An oil tube runs along the outside of a hydraulic cylinder and is drawn toward it by band clamps. Under each band something must hold the tube at its distance, or the band would bend it. Dimensions in mm, from the cylinder's axis.

- Barrel: 180 outside.
- Tube: 20 outside, its centre at 120.5, parallel to the barrel.
- Band: 20 wide, passing round barrel and tube together. The support must stay under it and clear of its straight runs.
- The tube must not slip sideways when the machine shakes.
- Outdoors, beside a rock hammer. Two on each of two cylinders, 240 a year.

Between barrel and tube there is a gap of 20.5 mm to fill. A flat piece set across the barrel does it: laser-cut from 12 mm S355, with one edge hollowed to the barrel's 90 mm radius and the other to the tube's 10 mm. No bending or machining is needed.

At 12 mm thick it hides under the 20 mm band with 4 mm to spare on each side. It is 26 mm wide, 3 mm more than the tube at each side. Its two horns reach 6 mm up the tube's flanks, so the tube can't slide off sideways, while more than half of it stands free for the band to press on.

The saddle is welded to the barrel along its hollow foot, so it stays in place when the band is slackened.

CAD program (build123d, mm):

```python
"""Saddle 150. It bears the feed tube under a band."""

from typing import NamedTuple
from build123d import *

WALL = 12
FEED_LINE = (20, 3)


class Size(NamedTuple):
    """What the cylinders of one bore share."""

    bore: float
    tube: float
    rod: float
    head: float  # outside of collar and gland
    circle: float  # of the gland screws
    screw: int
    neck: float  # from a pin to the eye's flat
    cap: float
    piston: float
    spigot: float
    flange: float
    bolt: int
    eye: tuple  # outside, width, socket for its stub
    bearing: tuple  # ISO 12240-1 series W: bore and width, outside, outer ring's width, sphere
    clip: tuple  # DIN 472: groove, thickness
    nipple: float  # on an eye, degrees from its neck
    spear: tuple = None  # the cushion at the cap: diameter, length


class Ram(NamedTuple):
    name: str
    size: Size
    closed: float  # pin to pin
    stroke: float
    stop: float  # length of the stop tube

    @property
    def barrel_z(self):
        return self.size.neck + self.size.cap

    @property
    def piston_z(self):
        return self.barrel_z + CAP_SPIGOT

    @property
    def barrel_end(self):
        return self.piston_z + self.size.piston + self.stop + self.stroke

    @property
    def face_z(self):
        return self.barrel_end + self.size.spigot

    @property
    def rod_z(self):
        return self.piston_z + self.size.piston - ROD_SOCKET

    @property
    def rod_length(self):
        return self.closed - self.size.neck - self.rod_z


CAP_SPIGOT = 12
ROD_SOCKET = 15
PORT_BACK = 52
PORT_FLAT = 4
BANJO = 34
VALVE_Z = 430
PORT_Z = 21
PORT_BLOCK = (48, 70, 80)
BLOCK_SOCKET = 15
LARGE = Size(150, 180, 90, 215, 184, 16, 115, 55, 80, 75, 30, 36, (170, 74, 50), (80, 120, 55, 105), (124, 4), 120)
LIFT_RAM = Ram("Lift", LARGE, 1385, 890, 0)
ONWARD = (Align.MIN, Align.CENTER, Align.MIN)


def holes(d, *places):
    """Holes through a plate."""
    with Locations(*places):
        Hole(d / 2)


def feed_runs(ram):
    """The tubes from the port block to the cap and to the collar: distance from the axis, start, end."""
    size, reach, floor = ram.size, BANJO / 2 - PORT_FLAT, PORT_BLOCK[2] / 2 - BLOCK_SOCKET
    to_cap = size.tube / 2 + reach, size.neck + PORT_Z + 22, VALVE_Z - floor
    return to_cap, (size.head / 2 + reach, VALVE_Z + floor, ram.face_z - PORT_BACK - 22)


ram = LIFT_RAM

with BuildPart() as part:
    offset = feed_runs(ram)[1][0]
    Box(offset - 4, FEED_LINE[0] + 6, WALL, align=ONWARD)
    holes(ram.size.tube, (0, 0))
    holes(FEED_LINE[0], (offset, 0))

result = part.part
```
